- Left half of a corded polisher's rear handle; the right half closes on it at Y 0. It carries the electrical parts during wiring.
- Datum: motor axis; X rearward from the spindle, Z up.
- Motor housing: ends at X 153, 75 mm high. Just behind, a 3 mm groove on each side, its floor 29 mm from the axis, takes a hook on each handle half. Two 4 mm lugs with 8.3 mm holes at X 166, Z ±27.5.
- Switch: 38 × 22 × 18 mm, tilted 10° at X 248, Z −8; trigger below, 14 mm lock-on button on the left.
- Dial: 28 mm, at X 212, Z 24.5. Its circuit board lies 12 mm left of the joint, on two 2.9 mm screws.
- Soft top grip: its 90 × 21 mm neck passes in at X 296.
- Cord: 7 mm, at Z −11.5. Clamp at X 356, screws 17 mm apart; sleeve flange, 17.5 mm, at X 366.5.
- 150 N down at X 290.
- Motor air enters here. Mains inside.
- 60,000 a year.

It is a shell round live parts, so the material is flame-retardant PA6-GF30, injection moulded with 2.5 mm walls. Nearly everything inside stands up from the wall towards the joint, so the mould opens sideways and parts can be laid in from the open side.

- **Closing.** Five 8 mm bosses stand 1.5 mm past the joint and enter the other half. The front two first pass through the motor housing's lugs, and gussets bear on those lugs, so the screws tie handle and motor together.
- **Switch.** Ribs, 1.6 mm thick at their tops, box it in with 0.15 mm of play.
- **Cord.** A rib faces the clamp and leaves 5.2 mm for the 7 mm cord, which holds it against pulls. Two more ribs trap the sleeve's flange.
- **Top grip.** A deck carries it, and a second deck below closes its opening off from the live parts.
- **Air.** Two slots in front and three behind, 3 to 4 mm wide, feed the motor.

The part in CadQuery (millimetres):

```python
"""Left handle."""

import math
import cadquery as cq

WALL = 2.5
DRAFT = 0.7
X, Y, Z = cq.Vector(1, 0, 0), cq.Vector(0, 1, 0), cq.Vector(0, 0, 1)
SIDES = (-1, 1)
SEAM_X = 153
HOOK_Y = 29
TIE_X, TIE_Z, TIE_T, TIE_D, SCREW_BOSS_D = 166, 27.5, 4, 13.4, 8  # the lugs that the handle is screwed through
HANDLE = [(SEAM_X + 0.1, -37.6, 37.6, 36.8, 2.55), (165, -37.6, 38.3, 36.7, 2.55), (177, -37.2, 38.7, 36.3, 2.55), (189, -35.8, 38.5, 34.8, 2.55), (201, -33.2, 38.2, 31.8, 2.55),
          (212, -29.3, 37.9, 27.5, 2.55), (223, -24.2, 37.6, 23, 2.5), (235, -20.6, 37.3, 19.8, 2.5), (248, -19.8, 37, 18.6, 2.5), (261, -20.4, 36.3, 18.5, 2.5),
          (274, -22, 35.2, 18.5, 2.5), (287, -24.2, 33.7, 18.5, 2.5), (300, -26.8, 31.7, 18.5, 2.5), (312, -30.6, 29.3, 18.5, 2.5), (323, -37, 26.8, 18.5, 2.5),
          (334, -44, 24, 18.5, 2.5), (345, -46, 20.8, 18.2, 2.5), (356, -43, 16.2, 17, 2.4), (364, -36.5, 10.5, 14.8, 2.3), (370, -28, 4, 12, 2.2), (374.5, -22.3, -1, 10, 2), (379, -20.5, -2.5, 9, 2)]
HANDLE_SCREWS = [(TIE_X, TIE_Z), (TIE_X, -TIE_Z), (240.5, 22.5), (312, 5.5), (343, -32.5)]  # from the far side
SOCKET_DEPTH = 1.5  # in the far half, for the near half's bosses
HANDLE_VENTS = [(200, -7, 22, 1), (207, -6, 22, 1), (327, -23, 6, 2.5), (334.5, -23, 6, 2.5), (342, -23, 6, 2.5)]  # x, bottom, top, bow
VENT_W = 3.4
SWELL_X, SWELL_TOP, SWELL_R, SWELL_W = 172, 40, 34, 18  # the soft ridge behind the seam
GRIP_LINE = [(237, 44), (248, 34.5), (266, 28), (300, 23.3), (333, 17), (345, 17.5), (352, 24)]
GRIP_X = 296
GRIP_NECK = (90, 21)
GRIP_LIP_T = 1.6
SWITCH_AT, SWITCH_TILT = (248, -8), 10
SWITCH_FRONT = -15
SWITCH_REAR = 23
SWITCH_H = 22
SWITCH_W = 18
TRIGGER_STROKE = 6
TRIGGER_FRONT = -24
TRIGGER_REAR = 33
TRIGGER_W = 14
LEDGE_X, LEDGE_W, LEDGE_T = (-11.5, -3), 17, 1.6  # the trigger's ledges
LOCK_ON_AT = (-7, 5)
LOCK_ON_D = 14
LOCK_ON_FLANGE_D, LOCK_ON_SHOULDER = 16.2, 15.7
DIAL_AT = (212, 24.5)
DIAL_D = 28
DIAL_W = 7
CORD_Z = -11.5
SLEEVE_D = 14.5
SLEEVE_X = 365
CLAMP_X = 356
CLAMP_PITCH = 17
CLAMP_Y = 3
CLAMP_GAP = 5.2
BOARD_Y = -12.1
BOARD_SCREWS = [(-17, -2), (4, 35)]  # the second also holds the heat sink's foot


def post(d, length, at, way, draft=DRAFT):
    """A round boss or core pin, d across at its start, that narrows by the draft."""
    if not draft:
        return cq.Solid.makeCylinder(d / 2, length, cq.Vector(at), way)
    return cq.Solid.makeCone(d / 2, d / 2 - length * math.tan(math.radians(draft)), length, cq.Vector(at), way)


def slab(xs, ys, zs):
    return cq.Solid.makeBox(*(abs(b - a) for a, b in (xs, ys, zs)), cq.Vector(min(xs), min(ys), min(zs)))


def section(x, bottom, top, half, n):
    """The near half of an oval across X (n: 2 an ellipse, 5 nearly square), drafted from the parting and run on past it."""
    mid, tall, points = (bottom + top) / 2, (top - bottom) / 2, []
    for k in range(-1, 18):
        s, c = math.sin(k * math.pi / 16), math.cos(k * math.pi / 16)
        r = (abs(s) ** n + abs(c) ** n) ** (-1 / n)
        points.append(cq.Vector(x, -half * r * s, mid + (tall - 0.02 * half * r * s) * r * c))
    tangents = [Y * (way * half * math.pi / 16) for way in SIDES]
    near = cq.Edge.makeSpline(points, tangents=tangents, parameters=[float(k) for k in range(len(points))], scale=False)
    return cq.Wire.assembleEdges([near, cq.Edge.makeLine(points[-1], points[0])])


def skin(rows, wall=0):
    """A smooth body through the rows, or the room that lies a wall inside it."""
    sections = []
    for k, (x, *sizes, n) in enumerate(rows):
        a, b = rows[max(k - 1, 0)], rows[min(k + 1, len(rows) - 1)]
        inset = [way * wall * math.hypot(1, (b[i] - a[i]) / (b[0] - a[0])) for i, way in ((1, 1), (2, -1), (3, -1))]
        sections.append(section(x, *(size + step for size, step in zip(sizes, inset)), n))
    return cq.Solid.makeLoft(sections)


SWITCH_PLACE = cq.Location(cq.Vector(SWITCH_AT[0], 0, SWITCH_AT[1]), Y, SWITCH_TILT)
LOCK_ON_PLACE = SWITCH_PLACE * cq.Location(cq.Vector(LOCK_ON_AT[0], 0, LOCK_ON_AT[1]), X, 90)
CLAMP_SCREWS = [(CLAMP_X, CORD_Z + s * CLAMP_PITCH / 2) for s in SIDES]


def grip_bed(lower=0, draft=-0.02):
    """All that lies above the deck under the grip."""
    line = [(x + lower * (2 * k / (len(GRIP_LINE) - 1) - 1) ** 5, z - lower) for k, (x, z) in enumerate(GRIP_LINE)]
    outline = (
        cq.Workplane("XZ", origin=(0, 2, 0))
        .spline(line)
        .lineTo(line[-1][0], 50)
        .lineTo(line[0][0], 50)
        .close()
        .val()
    )
    return cq.Solid.extrudeLinear(outline, [], cq.Vector(0, -1, draft).normalized() * 34)


def grip_neck(grow=0):
    """The outline in which the grip passes down through the deck."""
    return cq.Workplane("XY", origin=(GRIP_X, 0, 10)).slot2D(*(size + 2 * grow for size in GRIP_NECK)).extrude(30)


def dial_scoop(lower=0):
    return post(120 + 2 * lower, 24, (DIAL_AT[0], 2, DIAL_AT[1] + DIAL_D / 2 + 57.7), -Y, -1)


def vent_outline(y, x, bottom, top, bow, w):
    """A bowed slot with round ends, w to each side of its middle line."""
    rise, mid = (top - bottom) / 2, (bottom + top) / 2
    r = (rise**2 + bow**2) / (2 * bow)
    cx, a = x + bow - r, math.asin(rise / r)
    c, s = math.cos(a), math.sin(a)
    inner, outer = r - w, r + w
    cap_x, cap_z = cx + r * c - w * s, r * s + w * c
    return (
        cq.Workplane("XZ", origin=(0, y, 0))
        .moveTo(cx + inner * c, mid - inner * s)
        .threePointArc((cx + inner, mid), (cx + inner * c, mid + inner * s))
        .threePointArc((cap_x, mid + cap_z), (cx + outer * c, mid + outer * s))
        .threePointArc((cx + outer, mid), (cx + outer * c, mid - outer * s))
        .threePointArc((cap_x, mid - cap_z), (cx + inner * c, mid - inner * s))
        .close()
        .val()
    )


def vents():
    slots = cq.Workplane("XY")
    w = (VENT_W - 0.4) / 2
    for vent in HANDLE_VENTS:
        ends = [vent_outline(-9, *vent, w), vent_outline(-9 - 28, *vent, w + 28 * math.tan(math.radians(1)))]
        slots = slots.union(cq.Solid.makeLoft(ends, True))
    return slots


def handle_outside():
    """The half's outer body, less what the cavity's steel forms."""
    swell = (
        cq.Workplane("XZ")
        .moveTo(-SWELL_W / 2, SWELL_R - 3.5)
        .threePointArc((0, SWELL_R), (SWELL_W / 2, SWELL_R - 3.5))
        .close()
        .revolve(50, (0, 0), (1, 0))
        .translate((SWELL_X, 1, SWELL_TOP - SWELL_R))
    )
    lock_on = (
        cq.Workplane("XZ")
        .polyline([(0, 9), (11.6, 9), (11, 17), (LOCK_ON_D / 2 + 2.2, 20), (LOCK_ON_D / 2 + 1.2, 20.7), (0, 20.7)])
        .close()
        .revolve(360, (0, 0), (0, 1))
    )
    return (
        cq.Workplane(obj=skin(HANDLE))
        .union(swell)
        .cut(grip_bed())
        .cut(dial_scoop())
        .cut(vents())
        .union(lock_on.val().moved(LOCK_ON_PLACE))
        .cut(post(LOCK_ON_D + 0.3, 9, (0, 0, LOCK_ON_SHOULDER - 0.1), Z, -1).moved(LOCK_ON_PLACE))
    )


def fitted_ribs(rectangles, start):
    """Ribs that run out to the wall from a plane near the parting."""
    ribs = cq.Workplane("XY")
    grow = 2 * 38 * math.tan(math.radians(DRAFT))
    for x, z, width, height in rectangles:
        rib = (
            cq.Workplane("XZ", origin=(x, -start, z))
            .rect(width, height)
            .workplane(offset=38)
            .rect(width + grow, height + grow)
            .loft(ruled=True)
        )
        ribs = ribs.union(rib)
    return ribs


HANDLE_INSIDE = skin(HANDLE[:-1], WALL)


def handle_wall_at(x, z):
    """How far from the parting a screw's hole runs: 0.5 short of the inside of the wall."""
    line = cq.Edge.makeLine(cq.Vector(x, 0, z), cq.Vector(x, -60, z))
    return sum(edge.Length() for edge in line.intersect(HANDLE_INSIDE).Edges()) - 0.5


def handle_room():
    """What the core forms: the inside, less bosses, ribs and the deck under the grip."""
    middle, length = (SWITCH_FRONT + SWITCH_REAR) / 2, SWITCH_REAR - SWITCH_FRONT
    floor = WALL + GRIP_LIP_T + 0.6  # a second deck shuts off the grip's lip from the live parts
    switch_ribs = fitted_ribs([(SWITCH_FRONT + 1.5, SWITCH_H / 2 + 1, 1.6, SWITCH_H + 7), (SWITCH_REAR - 4, SWITCH_H / 2, 1.6, SWITCH_H + 5), (middle, SWITCH_H - 5, length + 5, 1.6),
                               (sum(LEDGE_X) / 2, -TRIGGER_STROKE - 6, 1.6, 12)], 5)
    room = (
        cq.Workplane(obj=skin([(SEAM_X - 1, *HANDLE[0][1:]), *HANDLE[1:-1]], WALL))
        .cut(grip_bed(WALL))
        .cut(dial_scoop(WALL))
        .cut(slab((SEAM_X - 2, SEAM_X + 2.9), (-40, -HOOK_Y - 0.15), (-30, 30)))
        .cut(cq.Workplane(obj=grip_bed(floor + 1.6)).cut(grip_bed(floor, 0.02)))
        .union(grip_neck(0.1).intersect(grip_bed(WALL + 0.5)).intersect(skin(HANDLE)))
        .cut(switch_ribs.val().moved(SWITCH_PLACE))
        .cut(fitted_ribs([(SLEEVE_X - 1, CORD_Z, 1.6, 60), (SLEEVE_X + 4, CORD_Z, 1.6, 60)], 0))
        .union(slab((100, 420), (0, 60), (-80, 80)))
    )
    for x, z in HANDLE_SCREWS:  # the near half's bosses enter the far half's
        room = room.cut(post(SCREW_BOSS_D, 40, (x, SOCKET_DEPTH, z), -Y, -DRAFT))
    # gussets that bear on the motor housing's lugs
    room = room.cut(fitted_ribs([(x, z, TIE_D, 1.6) for x, z in HANDLE_SCREWS[:2]], TIE_T - 0.04))
    for x, z in HANDLE_SCREWS:
        room = room.union(post(3.5, handle_wall_at(x, z) + SOCKET_DEPTH, (x, SOCKET_DEPTH, z), -Y, 0.5))
    room = room.cut(fitted_ribs([(CLAMP_X, CORD_Z, 2, CLAMP_PITCH)], CLAMP_GAP - CLAMP_Y))
    room = room.union(post(LOCK_ON_FLANGE_D + 1, LOCK_ON_SHOULDER - 1, (0, 0, 1), Z).moved(LOCK_ON_PLACE))
    for x, y, z, d in [(x, CLAMP_Y, z, 3.5) for x, z in CLAMP_SCREWS] + [(DIAL_AT[0] + a, BOARD_Y, DIAL_AT[1] - b, 2.9) for a, b in BOARD_SCREWS]:
        room = room.cut(post(2 * d, 30, (x, y, z), -Y, -DRAFT))
        room = room.union(post(0.84 * d, handle_wall_at(x, z) + y, (x, y, z), -Y, 0.5))
    return (
        room
        .union(slab((SWITCH_FRONT - 0.15, SWITCH_REAR + 0.15), (-SWITCH_W / 2 - 0.1, 1), (-0.15, SWITCH_H + 0.15)).moved(SWITCH_PLACE))
        .union(slab((LEDGE_X[0] - 0.4, LEDGE_X[1] + 0.4), (-LEDGE_W / 2 - 0.4, 1), (-TRIGGER_STROKE - LEDGE_T - 0.4, 0)).moved(SWITCH_PLACE))
        .union(slab((TRIGGER_FRONT - 0.4, TRIGGER_REAR + 0.4), (-TRIGGER_W / 2 - 0.4, 1), (-26, 0.4)).moved(SWITCH_PLACE))
        .union(post(DIAL_D + 1.2, DIAL_W / 2 + 1.6, (DIAL_AT[0], 1, DIAL_AT[1]), -Y))
        .union(post(SLEEVE_D, 22, (SLEEVE_X - 4, 0, CORD_Z), X, 0))
    )


result = handle_outside().cut(handle_room())
```
